Beside each tilt motor, three leads join in a sleeve and leave as one cable. That cable gets pulled, and the motor's plug next to it is fragile. One part should anchor the sleeve and shield the plug.

Origin: the motor's shaft axis, at the front of its 9 mm mounting flange; x runs toward the motor's rear, at x 41. Two spacers with M2.5 threads end at y -20.5, at x 3, z 8 and -0.5. The lower one also takes the earth terminal. Motor and flange reach 14.5 mm from the axis, and the plug reaches y -18.5 between x 30 and 40. The sleeve is 10 mm in diameter, lies along x from 18.5 to 30.5 at z -1.5 on the outer side, and is held by two cable ties 2.5 mm wide.

Cover the gap between guard and motor on the +z side. A neighbouring hood swings through the space below x 2 and above z 14.5. Laboratory use, 400 a year.

A flat wall with one folded lip does both jobs, so this is 1.5 mm sheet steel, laser cut, bent once and painted black.

The wall is 38.5 mm long and runs from z -8 to 16.5. It stands on the spacers 2 mm outside the plug. The lip turns toward the motor at z 15, passes 0.5 mm over the flange and ends at y -14, which closes the gap above the plug.

Each tie needs a way through the wall on both sides of the sleeve. At x 22 and 27 there is a slot just above the sleeve and an open notch in the lower edge just below it. Two ties, 5 mm apart, keep the sleeve from twisting when the cable is pulled sideways.

The front corner is cut away up to x 3 and from z 13 upward, lip included, so the swinging hood passes. Holes are 2.9 mm for the M2.5 screws; there is a third one near the rear end.

CAD program (build123d, mm):

```python
"""Cable guard. x and z run from the motor's datum; y 0 is the wall's inner face, 20.5 mm to the -y side of the shaft axis."""

from build123d import *

CLEAR = {2: 2.4, 2.5: 2.9, 3: 3.4, 4: 4.5, 5: 5.5}
TIE_W = 2.5
TIE_SEAT = 10
HOLDER_T = 1.5
GUARD_SCREW_X = 3
GUARD_SCREWS = (8, -0.5)
GUARD_L, GUARD_Z, GUARD_LIP, GUARD_TIES, GUARD_SLEEVE = 38.5, (-8, 16.5), 8, (22, 27), (18.5, -1.5)
GUARD_NOTCH = (3, 13)  # x and z: the hood of the stage above swings past the lip's end


def span(xs, ys):
    """A rectangle between two pairs of limits."""
    (x0, x1), (y0, y1) = sorted(xs), sorted(ys)
    return Pos((x0 + x1) / 2, (y0 + y1) / 2) * Face.make_rect(x1 - x0, y1 - y0)


def slab(xs, ys, zs, mode=Mode.ADD):
    """A block between three pairs of limits."""
    with Locations(tuple(sum(limits) / 2 for limits in (xs, ys, zs))):
        Box(*(abs(b - a) for a, b in (xs, ys, zs)), mode=mode)


def bent(points, thickness):
    """The section of a bent sheet, from the corners of its middle line; the inside radius is one thickness."""
    with BuildSketch() as section:
        with BuildLine():
            FilletPolyline(*points, radius=1.5 * thickness)
        trace(line_width=thickness)
    return section.sketch


GUARD_PATH = [(-HOLDER_T / 2, GUARD_Z[0]), (-HOLDER_T / 2, GUARD_Z[1] - HOLDER_T / 2), (GUARD_LIP - HOLDER_T, GUARD_Z[1] - HOLDER_T / 2)]
GUARD_SLOTS = [((x - TIE_W / 2 - 0.3, x + TIE_W / 2 + 0.3), zs) for x in GUARD_TIES
               for zs in ((GUARD_SLEEVE[1] + TIE_SEAT / 2, GUARD_SLEEVE[1] + TIE_SEAT / 2 + 1.6), (GUARD_Z[0] - 1, GUARD_SLEEVE[1] - TIE_SEAT / 2))]
GUARD_EYES = [(GUARD_SCREW_X, z) for z in GUARD_SCREWS] + [(GUARD_L - 5, GUARD_SCREWS[0])]  # the spare eye keeps two thicknesses from the bend

with BuildPart() as guard:
    extrude(Plane.YZ * bent(GUARD_PATH, HOLDER_T), GUARD_L, dir=(1, 0, 0))
    slab((0, GUARD_NOTCH[0]), (-HOLDER_T, GUARD_LIP), (GUARD_NOTCH[1], GUARD_Z[1]), Mode.SUBTRACT)
    with BuildSketch(Plane.XZ):
        add([span(*slot) for slot in GUARD_SLOTS])
        with Locations(*GUARD_EYES):
            Circle(CLEAR[2.5] / 2)
    extrude(amount=HOLDER_T, mode=Mode.SUBTRACT)

result = guard.part
```
